This plate carries 48 jack ports, in eight plastic holders of six, across a 19-inch rack. Sizes in mm from the middle of its front, y rearward.

- Rack: 482.6 wide, 88.1 high at most, M6 screws at 465.1 x 76.2, posts 450 apart.
- Ports: two rows of 24, 18.3 pitch, rows at z ±22. Faces 14.7 x 22.9 enter from behind, flush; shoulders stop at y 1.5.
- Barbs to catch: 2 wide, 4.2 either side of each port pair's middle, rear at y 5, crests 12.7 above and below row centre.
- Catches have 11.45 to 14 from row centre, to y 8. End-port ribs reach 11.74.
- Keys below, 13.1 to 16.9 from a pair's middle, y 3 to 5, reaching 12.95 from row centre, must block inverted holders.
- Middle port: 30 N rearward, 1 mm bow; 75 N forward.
- 470 g, 10.5 deep, black, indoors, 20,000 yearly.

The shoulders at y 1.5 and the flush faces fix the sheet at 1.5 mm. I use DC01 steel, stamped in a progressive die and powder-coated black.

Flat sheet would bow far too much, so the top and bottom edges fold back into 9 mm flanges. They give about 415 mm⁴, and 30 N at the middle bows the plate 0.7 mm. The 75 N pull gives about 140 MPa in the flanges; the ears need a test.

Windows of 15.2 x 23.4 mm leave each port face 0.25 mm a side. A tab folds back above and below each window, with its inner face 11.7 from the row's centre, where the ribs grip it. The tabs end at y 7.8, inside their room.

Hooks start at y 5.5, half a millimetre behind the barbs, and overlap them by 0.5 mm. Upper tabs have two hooks. Lower tabs have only the one towards the pair's middle, so the keys pass there but butt on an upper hook if the holder is inverted.

The model, in FreeCAD:

```python
"""Front plate."""

import math

import FreeCAD as App
import Part
from FreeCAD import Vector

WIDTH, HEIGHT, DEPTH = 482.6, 87, 9  # EIA-310 width; the height lies within the 88.1 of 2U
SHEET = 1.5
BEND_R = 0.75  # inside
BEND_OUT = BEND_R + SHEET
EAR_R = 3
RACK_X, RACK_Z = 465.1, 76.2  # EIA-310 hole centres
EAR_SLOT_L, EAR_SLOT_W = 12, 7  # for M6 or 10-32 rack screws
FLANGE_L = 445  # passes between the posts, 450 apart
NECK_L, NECK_DEPTH = 439, 5.5  # the flange is notched beside each ear
CORNER_R = 0.75  # of the flanges
COLUMNS, ROWS = 24, 2
PORT_PITCH, ROW_PITCH = 18.3, 44
WINDOW_W, WINDOW_H, WINDOW_R = 15.2, 23.4, 0.5
TAB_W = 10
STEM_W, STEM_Y = 7, 2.4  # behind its bend a tab narrows to a stem
HEAD_W, HOOK_R = 12, 0.5  # over the hooks at the stem's end
CATCH_Y = 8
POCKET_Y = 5  # the rear of the holders' barbs
HOOK_Y = POCKET_Y + 0.5  # so that the barbs, which trail as the hooks push them aside, click whatever the coat and the scatter
TAB_DEPTH = CATCH_Y - 0.2  # clear of the end of its room in the holder, so that the plate's back is the holder's only stop

ORIGIN = Vector(0, 0, 0)
Y_AXIS = Vector(0, 1, 0)
Z_AXIS = Vector(0, 0, 1)


def spread(count, pitch):
    """Places at even steps about 0."""
    return [(n - (count - 1) / 2) * pitch for n in range(count)]


PORTS = [(x, z, (-1) ** n) for z in spread(ROWS, -ROW_PITCH) for n, x in enumerate(spread(COLUMNS, PORT_PITCH))]


def edges_along(shape, axis):
    """The straight edges parallel to an axis."""
    return [
        edge
        for edge in shape.Edges
        if isinstance(edge.Curve, Part.Line) and abs(edge.Curve.Direction.dot(axis)) > 0.9999
    ]


def blank(width, height):
    """A rectangle of sheet, centred on the Y axis, with its front on y = 0."""
    return Part.makeBox(width, SHEET, height, Vector(-width / 2, 0, -height / 2))


def ear_slot():
    """The body of a rack slot, centred on the Y axis."""
    r = EAR_SLOT_W / 2
    x = EAR_SLOT_L / 2 - r
    outline = Part.Wire([
        Part.LineSegment(Vector(-x, 0, -r), Vector(x, 0, -r)).toShape(),
        Part.Arc(Vector(x, 0, -r), Vector(x + r, 0, 0), Vector(x, 0, r)).toShape(),
        Part.LineSegment(Vector(x, 0, r), Vector(-x, 0, r)).toShape(),
        Part.Arc(Vector(-x, 0, r), Vector(-x - r, 0, 0), Vector(-x, 0, -r)).toShape(),
    ])
    return Part.Face(outline).extrude(Vector(0, SHEET, 0))


def fold(width, depth):
    """A strip folded back from the face. It lies under z = 0 and leaves the face at z = -BEND_OUT."""
    diagonal = math.sqrt(0.5)
    outer = BEND_OUT * (1 - diagonal)
    inner = BEND_OUT - BEND_R * diagonal
    x = -width / 2
    face_front = Vector(x, 0, -BEND_OUT)
    face_back = Vector(x, SHEET, -BEND_OUT)
    bend_outside = Vector(x, BEND_OUT, 0)
    bend_inside = Vector(x, BEND_OUT, -SHEET)
    end_outside = Vector(x, depth, 0)
    end_inside = Vector(x, depth, -SHEET)
    profile = Part.Wire([
        Part.Arc(face_front, Vector(x, outer, -outer), bend_outside).toShape(),
        Part.LineSegment(bend_outside, end_outside).toShape(),
        Part.LineSegment(end_outside, end_inside).toShape(),
        Part.LineSegment(end_inside, bend_inside).toShape(),
        Part.Arc(bend_inside, Vector(x, inner, -inner), face_back).toShape(),
        Part.LineSegment(face_back, face_front).toShape(),
    ])
    return Part.Face(profile).extrude(Vector(width, 0, 0))


def flange():
    """The top flange, with its outer face on z = 0."""
    rim = Part.makeBox(FLANGE_L, DEPTH - NECK_DEPTH, SHEET, Vector(-FLANGE_L / 2, NECK_DEPTH, -SHEET))
    body = fold(NECK_L, NECK_DEPTH).fuse(rim).removeSplitter()
    return body.makeFillet(CORNER_R, edges_along(body, Z_AXIS))


def tab_outline(hooks):
    """Corners (x, y) of a tab behind its bend. hooks: the sides, -1 or 1, that have a hook."""
    hooked = [(STEM_W / 2, STEM_Y), (STEM_W / 2, HOOK_Y), (HEAD_W / 2, HOOK_Y), (HEAD_W / 2, TAB_DEPTH)]
    plain = [(STEM_W / 2, STEM_Y), (STEM_W / 2, TAB_DEPTH)]
    right, left = (hooked if side in hooks else plain for side in (1, -1))
    return right + [(-x, y) for x, y in reversed(left)]


def tab(hooks):
    """The tab under a window, with the face that guides the holder on z = 0."""
    corners = [Vector(x, y, 0) for x, y in tab_outline(hooks)]
    lug = Part.Face(Part.makePolygon(corners + corners[:1])).extrude(Vector(0, 0, -SHEET))
    body = fold(TAB_W, STEM_Y).fuse(lug).removeSplitter()
    edges = [edge for edge in edges_along(body, Z_AXIS) if abs(abs(edge.CenterOfMass.x) - TAB_W / 2) > 0.01]
    return body.makeFillet(HOOK_R, edges)


top = flange().translated(Vector(0, 0, HEIGHT / 2))
bottom = top.rotated(ORIGIN, Y_AXIS, 180)
upper = tab((1, -1)).rotated(ORIGIN, Y_AXIS, 180)
lower = {side: tab((side,)) for side in (1, -1)}  # one hook only, which leaves room for the holder's keys

tabs = []
for x, z, side in PORTS:
    tabs.append(upper.translated(Vector(x, 0, z + WINDOW_H / 2)))
    tabs.append(lower[side].translated(Vector(x, 0, z - WINDOW_H / 2)))

window = blank(WINDOW_W, WINDOW_H)
window = window.makeFillet(WINDOW_R, edges_along(window, Y_AXIS))
windows = [window.translated(Vector(x, 0, z)) for x, z, _ in PORTS]

slot = ear_slot()
slots = [slot.translated(Vector(x, 0, z)) for x in spread(2, RACK_X) for z in spread(2, RACK_Z)]

# The bends of tabs and flanges are lanced out of the face.
tab_lance = blank(TAB_W, WINDOW_H + 2 * BEND_OUT)
flange_lance = blank(NECK_L, 2 * BEND_OUT)
lances = [tab_lance.translated(Vector(x, 0, z)) for x, z, _ in PORTS]
lances += [flange_lance.translated(Vector(0, 0, z)) for z in (-HEIGHT / 2, HEIGHT / 2)]

plate = blank(WIDTH, HEIGHT)
plate = plate.makeFillet(EAR_R, edges_along(plate, Y_AXIS))
plate = plate.cut(slots).cut(windows).cut(lances)
plate = plate.multiFuse([top, bottom] + tabs).removeSplitter()

result = plate
Part.show(result)
```
